The hinges of a small folding magnifier hold by friction. Two disc springs press the hinge's halves together, and this part is what the halves turn on. 400 a year.

- The halves are 3.2 and 2.7 mm long, both reamed to 2.35 mm.
- The two springs sit in series beyond them, with a 2.36 mm bore. Each is 0.37 mm high when free and 0.23 mm flat, and gives about 70 N when squeezed 0.1 mm.
- A screw, 1.85 mm over its thread, runs through everything. Its head bears on the 3.2 mm half and its nut on the outer spring.
- The nut will be tightened hard, by feel, and that must not change the friction.
- The stack varies by up to 0.05 mm, and the springs must never go flat.
- Nothing may turn on the thread.

If the nut tightened on the springs, every assembler would set a different friction. So the screw's head and the nut clamp on this sleeve instead, and its length does the setting: 3.2 + 2.7 + 2 x 0.27 = 6.44 mm. The pair of springs then has 0.08 mm left before it is flat, more than the 0.05 mm of variation.

The outside is 2.3 mm, which runs in the 2.35 mm bores and passes the springs. The bore is 1.9 mm, clear of the thread. The wall is only 0.2 mm, and in nickel silver hinge tubing, with a yield of 450 MPa, its 1.3 mm² would take nearly 600 N. That is about 0.2 N m on the nut, and a harder turn would crush it: the nut would then squeeze the springs further, and the friction would change. There is no room for a thicker wall between the thread and the springs, so the metal is stronger instead: full-hard 304 stainless tubing, ordered with a yield of at least 900 MPa. It takes nearly 1200 N, or over 0.4 N m on the nut. The stainless screw has 1.8 mm² in its thread and begins to stretch at about 800 N, so a nut turned too hard spoils the screw before the sleeve.

At 800 N the sleeve is 0.02 mm shorter, by springing and not by crushing. That adds about a tenth to the friction, where the stack's variation makes up to a quarter, and it leaves the pair of springs 0.06 mm before it is flat, still more than the 0.05 mm of variation.

That strength comes from hard drawing, and no heat comes near this part to undo it. One of the halves is stainless too, and the two could gall, so the sleeve is greased when it goes in. It is sawn over length, and the ends are ground in a bundle, because length is the one size that matters.

CAD program (CadQuery, mm):

```python
"""Pivot sleeve, of full-hard stainless tubing."""

import cadquery as cq

RIM_W = 3.5
RIM_GAP = 0.2
EYE_L = 3.2
JOINT_Z = 1.2
LIP_T = 0.3
SLEEVE_D = 2.3
SLEEVE_BORE = 1.9
DISC_H = 0.27
RIM_Z = (RIM_W + RIM_GAP) / 2
KNUCKLE_L = RIM_Z + RIM_W / 2 + LIP_T - JOINT_Z
SLEEVE_L = EYE_L + KNUCKLE_L + 2 * DISC_H

result = (
    cq.Workplane("XY")
    .circle(SLEEVE_D / 2)
    .circle(SLEEVE_BORE / 2)
    .extrude(SLEEVE_L)
)
```
